- Job: the first thing that touches a rack or trolley when a driverless pallet truck, 560 kg empty and 2,560 kg laden, runs hood first.
- Datum: floor under the steering axis, x across, y rearward, in mm.
- It must shield a scanner housing that reaches forward to y -500 and stands between heights 88 and 146, and two upright posts whose outer faces stand at x ±418.
- The truck may be 1,000 wide at most.
- The scanner needs a free layer between heights 52 and 88, all round the front.
- A flat tray, 4 thick with its underside at 156, will be cut to fit inside the band and welded to it. The tray carries the band.
- Behind it stands the truck's skirt, with flat sides at x ±351 from y -117 rearward.
- People brush past it, indoors.
- Yearly need: 300.

The band has to stand outside everything that it protects. Its outer faces are at x ±421, 3 beyond the posts, and its front is at y -520, which puts its inner face 15 ahead of the scanner. But its lower edge, at 148, is 2 above the top of the scanner's housing, so the band alone shields the scanner only from taller things. A pallet 144 high passes under it and strikes the housing. So I ask the bumper's designer for a cage of 8 plate round the front and sides of the housing, as a piece of its own. It is 170 wide outside and 68 high, from height 88, where the scanner's free layer ends, up to the tray's underside at 156, and its sides run back to y -390. Its front lies against the band's flat inner face at y -515, which leaves 7 to the housing, and it is welded to the tray and to the band's lower edge. The housing is shielded over its full height only with this cage in place.

I make it from one strip of S235, 5 thick and 97 high, laser cut and bent. Mild steel dents before it cracks, and a dent can be hammered out. The thickness still needs a push test. The lower edge is at 148, well above the scanner's layer, and laps 8 below the tray's underside, so the tray can be welded inside.

The front corners are rolled to 125 outside, so that the truck glances off a rack upright. At the rear both ends fold inward and stop 2 short of the skirt. That leaves no open end to hook a trolley or a trouser leg. The cut edges are broken by 0.3.

The model, in FreeCAD:

```python
"""Bumper band."""

import math
import FreeCAD as App
import Part
from FreeCAD import Vector

SKIRT_HALF = 351
BUMPER_HALF, BUMPER_Y, BUMPER_Z, BUMPER_T, BUMPER_R = 421, (-520, -106), (148, 245), 5, 125
EDGE_BREAK = 0.3  # brushed onto the cut edges of outer plates that are too large to tumble


def face_of(turns):
    """Lines from turn to turn; a turn is one point, or the three points of an arc."""
    edges = []
    for turn, following in zip(turns, turns[1:] + turns[:1]):
        if len(turn) == 3:
            edges.append(Part.Arc(*turn).toShape())
        if (turn[-1] - following[0]).Length > 1e-6:
            edges.append(Part.makeLine(turn[-1], following[0]))
    return Part.Face(Part.Wire(edges))


def outline(corners):
    """A face through corners (u, v), or (u, v, radius) where they are rounded."""
    points, turns = [Vector(c[0], c[1], 0) for c in corners], []
    for k, corner in enumerate(corners):
        p = points[k]
        if len(corner) == 2:
            turns.append((p,))
            continue
        back = (points[k - 1] - p).normalize()
        on = (points[(k + 1) % len(points)] - p).normalize()
        half, r = back.getAngle(on) / 2, corner[2]
        middle = (back + on).normalize()
        turns.append((p + back * (r / math.tan(half)), p + middle * (r / math.sin(half) - r), p + on * (r / math.tan(half))))
    return face_of(turns)


h, (front, rear), r = BUMPER_HALF, BUMPER_Y, BUMPER_R - BUMPER_T
t, end, bend = BUMPER_T, SKIRT_HALF + 2, 6
outer = [(-end, rear), (-h, rear, bend + t), (-h, front, r + t), (h, front, r + t), (h, rear, bend + t), (end, rear)]
inner = [
    (end, rear - t),
    (h - t, rear - t, bend),
    (h - t, front + t, r),
    (-h + t, front + t, r),
    (-h + t, rear - t, bend),
    (-end, rear - t),
]
band = outline(outer + inner).extrude(Vector(0, 0, BUMPER_Z[1] - BUMPER_Z[0]))
band.translate(Vector(0, 0, BUMPER_Z[0]))

# Chamfers the cut edges of the sheet on both faces
square = []
for e in band.Edges:
    c = e.CenterOfMass
    on_rim = min(abs(c.z - z) for z in BUMPER_Z) < 0.001
    on_end = abs(abs(c.x) - end) < 0.001
    if (on_rim or on_end) and abs(e.Length - t) > 0.001:
        square.append(e)
band = band.makeChamfer(EDGE_BREAK, square)

result = band
Part.show(result)
```
